This arm turns with the left hip drive and carries the leg link. Datum: the hip axis, x outward from the drive's foot.

The output face, 55 mm across at x = 65, has six M4 on a 24 mm circle, a 14 mm bore, 12.5 mm deep, and three 5 mm pins on a 38.4 mm circle, 8.5 mm proud. With the leg straight, one pin is straight ahead; the screws lie 30° either side of each pin. A fixed stop, radii 28 to 42, fills x 65 to 69 and 78° either side of straight ahead; meet it at 33° back and 103° forward.

The motor, 92 mm across, needs air and finger protection. The link's fork swings on a 10 mm fore-and-aft pin at x = 48, 75 mm down, in flanged 12 mm bushes. Its cheeks are 62.6 mm apart. Its floor, 28 mm below the pin, must stop at 15° outward and 22° inward. A 4 × 2 mm magnet sits 53 mm straight down, facing the foot.

Loads: 41 N m drive, 42 N m sideways. Two a year.

Arm, guard, hinge lug and stops in one piece would need several set-ups to mill, so it is sintered from PA12; the pin holes and bush seat are reamed.

A 13.7 mm pilot centres it. The six screw holes are 7.2 mm, for bonded metal sleeves, because nylon creeps under a screw head. The planet pins fit tightly in 4.95 mm holes and back up the clamp's friction.

The end plate is 11 mm thick, and 9 mm over the stop, with 1 mm of air. A ledge inside meets the bumpers there, where no finger reaches. A 4 mm guard wraps the motor from below with a 3 mm gap; its open top and 5.5 mm holes pass air.

The lug is 60 mm long, which leaves 0.6 mm between bush flanges and cheeks. A wide shoe under it has one sole for each sideways stop. The 42 N m sideways load is the weak point, and sets the plate's thickness: at 8 mm the plate's corner is estimated at 51 MPa, above the nylon's 42 to 48, and would break. Bending stress falls with the square of the thickness, so at 11 mm it is about 51 × (8/11)² = 27 MPa, and this must still be tested. The screw seats are sunk 7 mm into the thicker plate, which keeps the metal sleeves 7 mm long.

The model, in CadQuery:

```python
"""Left drum."""

import math
import cadquery as cq

HIP_BACK, HIP_FORWARD, HIP_OVERRUN = 30, 100, 3
ADDUCTION_RANGE, ABDUCTION_RANGE = 22, 15  # the knee is under its hip joint at 11 inward, so the wearer has 11 inward and 26 outward
INDEX_R = 53
INDEX_MAGNET = (4, 2)
MODULE = 0.8
SUN_TEETH = 12
PLANET_TEETH = 36
PLANET_CIRCLE = MODULE * (SUN_TEETH + PLANET_TEETH)
PIN_SEAT_D = 5
MAIN_BEARING = (50, 66, 8)
MAIN_BEARING_Z = 54
RETAINER_T, FLANGE_D, FLANGE_T = 3, 55, 3
HIP_STOP_ARC = 136
HIP_STOP_T = 4
BUMPER_ARC = 10
OUTPUT_CIRCLE = 24
NOSE_Z = MAIN_BEARING_Z + MAIN_BEARING[2]
HIP_STOP_Z = NOSE_Z + RETAINER_T
DRUM_FACE, DRUM_PLATE, DRUM_R = 79, 11, 46  # a plate of 8 would break under the sideways load
DRUM_STOP_GAP, DRUM_HUB_FILLET, GUARD_HAUNCH = 1, 2, 6  # the plate's room over the hip stop, and its blends into hub and guard
GUARD_IN, GUARD_OUT, GUARD_START = 49, 53, 1
GUARD_FRONT, GUARD_REAR = 38, 176
GUARD_HOLE_D, GUARD_COLUMNS, GUARD_ROWS = 5.5, (14, 29, 45, 61), (19, 4, -11, -26)
GUARD_REAR_ROWS = (187, 202)  # let the cooling air out again
GUARD_GROOVE, GUARD_GROOVE_DEEP = 2, 0.6
DRUM_SLEEVE_D, DRUM_SLEEVE_FLANGE, DRUM_SCREW_SINK = 7, (9, 1), 7  # bonded sleeves take the screws' clamp to the output flange
DRUM_PILOT = (13.7, 10)  # enters the planet carrier's bore
STOP_REACH = HIP_STOP_ARC / 2 + BUMPER_ARC + HIP_OVERRUN
STOP_LEDGE = (STOP_REACH + HIP_BACK, 360 - STOP_REACH - HIP_FORWARD)  # meets a bumper just beyond either end of the controller's range
BLOCK_BOTTOM, BLOCK_SEAM = -59, (-55, -54)
NECK_POCKET = [(3, -56.5, 1), (27.5, -56.5, 1), (27.5, -44, 0.5), (15, -49.7), (3, -51.7, 1)]
PIN_X, PIN_DROP = 48, 75
LUG_HALF, LUG_R = 30, 14
SHOE_Y, SHOE_SOLE = (-21, -5), (8, 16)  # the stop shoe, and where its soles meet the yoke's floor
BUSH_D = 12
YOKE_FLOOR = -28


def polar(r, angle):
    return r * math.cos(math.radians(angle)), r * math.sin(math.radians(angle))


def circle_of(d, count, start=0):
    return [polar(d / 2, start + 360 * k / count) for k in range(count)]


def over_hip(r, angle):
    """y and z at an angle from straight ahead over the top of the hip axis."""
    return polar(r, 180 - angle)


def outline(points):
    """A closed sketch; a point's third value rounds that corner."""
    sketch = cq.Sketch().polygon([p[:2] for p in points + points[:1]])
    for p in points:
        if len(p) > 2:
            corner = cq.selectors.NearestToPointSelector((*p[:2], 0))
            sketch = sketch.vertices(corner).fillet(p[2]).reset()
    return sketch


def side(x):
    """Sketches in y and z, drawn out along x."""
    return cq.Workplane("YZ", origin=(x, 0, 0))


def rods(x, d, length, at=((0, 0),)):
    """Cylinders along x, at these places in y and z."""
    return side(x).pushPoints(list(at)).circle(d / 2).extrude(length)


def sector(r0, r1, a0, a1, start, end):
    middle = (a0 + a1) / 2
    return (
        side(start)
        .moveTo(*polar(r0, a0))
        .lineTo(*polar(r1, a0))
        .threePointArc(polar(r1, middle), polar(r1, a1))
        .lineTo(*polar(r0, a1))
        .threePointArc(polar(r0, middle), polar(r0, a0))
        .close()
        .extrude(end - start)
    )


PLANET_PINS = circle_of(PLANET_CIRCLE, 3)
OUTPUT_SCREWS = circle_of(OUTPUT_CIRCLE, 6, 30)
DRUM_SEAT = NOSE_Z + FLANGE_T
DRUM_PIN_HOLES, DRUM_PIN_HOLE = [(-y, z) for y, z in PLANET_PINS], (PIN_SEAT_D - 0.05, 9)  # tight on the planet pins


def shoe(angle):
    """One half of the stop shoe, from the pin; the yoke's floor lies on its sole at this angle."""
    c, s = polar(1, angle)
    return [*((along * c - YOKE_FLOOR * s, along * s + YOKE_FLOOR * c) for along in SHOE_SOLE), (LUG_R - 1, 0)]


def make_left_drum():
    inner, hub, hub_d = DRUM_FACE - DRUM_PLATE, DRUM_SEAT, FLANGE_D - 3
    web = HIP_STOP_Z + HIP_STOP_T + DRUM_STOP_GAP

    drum = sector(1, GUARD_OUT, 180 - GUARD_FRONT, 540 - GUARD_REAR, GUARD_START, DRUM_FACE)
    neck = [(-44, -25), (44, -25), (LUG_HALF, -50), (LUG_HALF, BLOCK_BOTTOM), (-LUG_HALF, BLOCK_BOTTOM), (-LUG_HALF, -50)]
    drum = drum.union(side(GUARD_START + 5).polyline(neck).close().extrude(DRUM_FACE - GUARD_START - 5))

    # pockets in the neck
    pocket = side(0).placeSketch(outline(NECK_POCKET)).extrude(inner - 2)
    drum = drum.cut(pocket).cut(pocket.mirror("XZ"))

    bore = rods(0, 2 * GUARD_IN, inner).faces(">X").edges().chamfer(GUARD_HAUNCH)
    drum = drum.cut(bore).union(rods(inner, 2 * DRUM_R, DRUM_PLATE))
    drum = drum.faces(">X").edges().filter(lambda e: e.Length() > 12).chamfer(1.2)

    drum = drum.cut(rods(inner, 2 * DRUM_R - 7, web - inner))
    drum = drum.union(rods(hub, hub_d, DRUM_FACE - hub - 1))
    drum = (
        drum.edges("%CIRCLE")
        .filter(lambda e: abs(e.radius() - hub_d / 2) < 0.01 and abs(e.Center().x - web) < 0.01)
        .fillet(DRUM_HUB_FILLET)
    )
    drum = drum.union(
        sector(FLANGE_D / 2 - 2, DRUM_R - 3, 180 - STOP_LEDGE[1], 180 - STOP_LEDGE[0], hub + 0.6, DRUM_FACE - 2)
    )

    magnet = [(0, -INDEX_R)]
    drum = drum.union(rods(GUARD_START, 2 * (INDEX_R - GUARD_IN) - 0.4, 6, magnet))
    drum = drum.cut(rods(GUARD_START, INDEX_MAGNET[0] + 0.1, INDEX_MAGNET[1], magnet))

    for angle in GUARD_ROWS + GUARD_REAR_ROWS:
        outward = (0, *over_hip(1, angle))
        groove = (
            cq.Workplane(cq.Plane((0, *over_hip(GUARD_OUT - GUARD_GROOVE_DEEP, angle)), (1, 0, 0), outward))
            .moveTo((GUARD_COLUMNS[0] + inner) / 2, 0)
            .rect(inner - GUARD_COLUMNS[0], GUARD_GROOVE)
            .extrude(2)
        )
        holes = (
            cq.Workplane(cq.Plane((0, *over_hip(DRUM_R, angle)), (1, 0, 0), outward))
            .pushPoints([(x, 0) for x in GUARD_COLUMNS])
            .circle(GUARD_HOLE_D / 2)
            .extrude(12)
        )
        drum = drum.cut(groove).cut(holes)

    sink = DRUM_SCREW_SINK + DRUM_SLEEVE_FLANGE[1]
    drum = drum.cut(rods(hub, DRUM_SLEEVE_D + 0.2, DRUM_FACE, OUTPUT_SCREWS))
    drum = drum.cut(rods(DRUM_FACE - sink, DRUM_SLEEVE_FLANGE[0] + 0.3, sink, OUTPUT_SCREWS))

    pilot_d, pilot_length = DRUM_PILOT
    drum = drum.union(rods(hub - pilot_length, pilot_d, pilot_length).faces("<X").edges().chamfer(1))

    seam = cq.Workplane(origin=(DRUM_FACE - GUARD_GROOVE_DEEP, 0, BLOCK_SEAM[0])).box(
        GUARD_GROOVE_DEEP, 2 * LUG_HALF, BLOCK_SEAM[1] - BLOCK_SEAM[0], centered=(False, True, False)
    )
    drum = drum.cut(seam)
    drum = drum.cut(rods(hub, *DRUM_PIN_HOLE, DRUM_PIN_HOLES))

    top = BLOCK_BOTTOM + 1
    drum = drum.union(
        cq.Workplane(origin=(PIN_X, 0, -PIN_DROP)).box(22, 2 * LUG_HALF, top + PIN_DROP, centered=(True, True, False))
    )
    pin = cq.Workplane("XZ", origin=(PIN_X, 0, -PIN_DROP))
    drum = drum.union(pin.circle(LUG_R).extrude(LUG_HALF, both=True))
    soles = [(way * x, z) for way, angle in ((1, ABDUCTION_RANGE), (-1, ADDUCTION_RANGE)) for x, z in shoe(angle)[::way]]
    drum = drum.union(
        cq.Workplane("XZ", origin=(PIN_X, SHOE_Y[1], -PIN_DROP))
        .polyline(soles)
        .close()
        .extrude(SHOE_Y[1] - SHOE_Y[0])
    )
    bush = cq.Workplane("XZ", origin=(PIN_X, 0, -PIN_DROP)).circle(BUSH_D / 2).extrude(LUG_HALF, both=True)
    return drum.cut(bush)


result = make_left_drum()
```
